Inside the easel's paint drawer, brushes and tubes need separating, and the palette needs something to lie on when it is stowed. This part runs across the drawer and does both.

Measure up from the drawer floor. The drawer is 206.8 mm wide inside; its sides are 10 mm thick and may be grooved up to 4 mm deep. A second divider, 8 mm thick and 30 mm high, runs from the middle of your part to the drawer's back. The palette is 4 mm thick. With the lid shut, a rib comes down to 34.5 mm at its lowest and must hold the palette without pressing on it.

Loads are light: sliding tubes, and the palette when the case is knocked. Paint and damp get everywhere. We build 2,000 drawers a year.

The rib and the palette set the height: 34.5 mm less 4 mm leaves 30.5 mm, so the divider is 30 mm high and the palette has at least 0.5 mm of freedom.

It is planed beech, 8 mm thick and 214.8 mm long, so each end enters its drawer side by 4 mm. The glued ends then hold against sliding tubes by their shape, not by the glue alone.

In the middle of the rear face, a housing 8 mm wide and 4 mm deep takes the end of the long divider. It leaves 4 mm of wood behind it and runs the full height, so one straight pass of the router cuts it. The grain runs along the length, which keeps the fit between the drawer sides steady in the damp.

CAD program (CadQuery, mm):

```python
"""Cross divider."""

import cadquery as cq

PLAY = 0.6
HOUSING = 4  # depth of housing joints
BOX_W = 258
WALL = 15
DRAWER_W = BOX_W - 2 * (WALL + PLAY)
DRAWER_T = 10
DIVIDER_T = 8
DIVIDER_H = 30
DIVIDER_L = DRAWER_W - 2 * (DRAWER_T - HOUSING)

housing = (
    cq.Workplane("XY")
    .center(0, DIVIDER_T / 2)
    .rect(DIVIDER_T, 2 * HOUSING)
    .extrude(DIVIDER_H)
)

result = (
    cq.Workplane("XY")
    .rect(DIVIDER_L, DIVIDER_T)
    .extrude(DIVIDER_H)
    .cut(housing)
)
```
